At each end of a field robot's axle something must hold the steering knuckle. That is this part. Origin: the kingpin's line at axle height.

The axle ends 17 mm inboard as a square, 22 mm across flats with 1.6 mm corners. It takes two 2.9 mm screws from one side, 23 mm inboard and 7.5 above and below centre. The knuckle is 36 mm high and turns ±15°; within 14 mm of the centre plane it sweeps 11 mm inboard. It pivots above and below in polymer bushes, 5.5 mm outside and 6 long overall, with flanges 9.5 × 0.75 that carry the weight.

A half shaft runs through the middle. Its 12 mm cross pin is already fitted when your part goes on or comes off.

Worst load: 74 N on the wheel, 40 mm outboard, with 59 N of side grip 81 mm below. Soil and wet are normal. Four a year.

A socket on one side and a fork on the other make a shape that is slow to mill from solid and not worth a mould for four. It is sintered from PA12, and the fits are then machined.

The socket is 18 mm deep. Its upper and lower faces are milled 22.2 mm apart, because they take the wheel's moment. That is about 9.7 N m at the socket's middle, or 6 × 9,700/(18.8 × 17.2²) = 10.5 MPa at its edge, inside the chamfer, which nylon stands, provided that the axle's flats bear over their full width. Sideways there is 0.5 mm of room, for the screws to draw the axle against one wall. The socket's corners are cut to a radius of 1.5 mm, with a 3 mm cutter. At 2.5 mm the axle's edges, which are bevelled by only 1.6, would ride in the corners, 0.2 mm short of that wall and 0.1 mm off the milled faces; at 1.5 mm the axle's 18.8 mm flats bear fully, at 10.5 MPa.

The fork opens 37.56 mm: the knuckle, two flanges and 0.03 mm of play at each end. Its 7 mm ears hold the bushes over their full length and are reamed in line. The fork's root lies 13 mm inboard, clear of the knuckle's sweep. A 13 mm hole through the 4 mm wall behind it passes over the half shaft's pin.

The model, in CadQuery:

```python
"""Knuckle carrier. A fork on the axle's square end; the kingpin's line is z, outward is x."""

import cadquery as cq

SIDES = (-1, 1)
LEAD_IN = 0.3
PRINT_PLAY = 0.25
TAPPING_CLEAR = 3.1
SQUARE = 22
AXLE_END = 88
SOCKET_DEPTH = 18
SOCKET_R = 1.5  # at 2.5 the axle's edges would ride in the corners
SOCKET_H = SQUARE + 0.2  # between the carrier's faces that bear on the axle's flats
CARRIER_SCREW_X, CARRIER_SCREW_Z, CARRIER_W, EAR_T = 82, 7.5, 28, 7
KINGPIN_X = 105
KNUCKLE_H = 36
KINGPIN_BUSH, KINGPIN_PLAY = (4, 5.5, 6, 9.5, 0.75), 0.03  # bore, outside, length, flange and its thickness; the play at each end
FORK, FORK_ROOT = KNUCKLE_H / 2 + KINGPIN_PLAY + KINGPIN_BUSH[4], AXLE_END - KINGPIN_X + 4
CARRIER_WAY = 13

# The upper bush's flange carries the robot after 0.03, and the socket's room lifts the fork by 0.3; the half shaft's ball has 0.4 of room in its cup
end, mouth = AXLE_END - KINGPIN_X, AXLE_END - KINGPIN_X - SOCKET_DEPTH
carrier = (
    cq.Workplane("XY")
    .moveTo(0, -7)
    .threePointArc((7, 0), (0, 7))
    .lineTo(FORK_ROOT, CARRIER_W / 2)
    .lineTo(end - 8, CARRIER_W / 2)
    .lineTo(end - 8, -CARRIER_W / 2)
    .lineTo(FORK_ROOT, -CARRIER_W / 2)
    .close()
    .extrude(FORK + EAR_T, both=True)
)
body = cq.Workplane("XY", origin=(mouth, 0, 0)).box(
    FORK_ROOT - mouth, CARRIER_W, 2 * FORK, centered=(False, True, True)
)
gap = cq.Workplane("XY", origin=(FORK_ROOT, 0, 0)).box(
    8 - FORK_ROOT, 2 * CARRIER_W, 2 * FORK, centered=(False, True, True)
)
carrier = carrier.union(body).cut(gap)

# The screws draw the axle's end against the -y wall; the milled faces above and below it take the wheel's load
socket = (
    cq.Workplane("YZ", origin=(mouth, PRINT_PLAY, 0))
    .rect(SQUARE + 2 * PRINT_PLAY, SOCKET_H)
    .extrude(SOCKET_DEPTH)
    .edges("|X")
    .fillet(SOCKET_R)
)
carrier = (
    carrier.cut(socket)
    .edges(cq.selectors.BoxSelector((mouth - 0.1, -12, -12), (mouth + 0.1, 12, 12)))
    .chamfer(0.8)
)

# It slides on and off over the half shaft's drive pin
carrier = carrier.cut(cq.Workplane("YZ").circle(CARRIER_WAY / 2).extrude(end))

# Kingpin bushes, with a lead-in at the fork's inner faces
carrier = (
    carrier.cut(cq.Workplane("XY").circle(KINGPIN_BUSH[1] / 2).extrude(FORK + EAR_T, both=True))
    .edges("%CIRCLE")
    .edges(cq.selectors.BoxSelector((-1, -1, -FORK - 1), (1, 1, FORK + 1)))
    .chamfer(LEAD_IN)
)

screws = (
    cq.Workplane("XZ")
    .pushPoints([(CARRIER_SCREW_X - KINGPIN_X, k * CARRIER_SCREW_Z) for k in SIDES])
    .circle(TAPPING_CLEAR / 2)
    .extrude(CARRIER_W, both=True)
)
result = carrier.cut(screws)
```
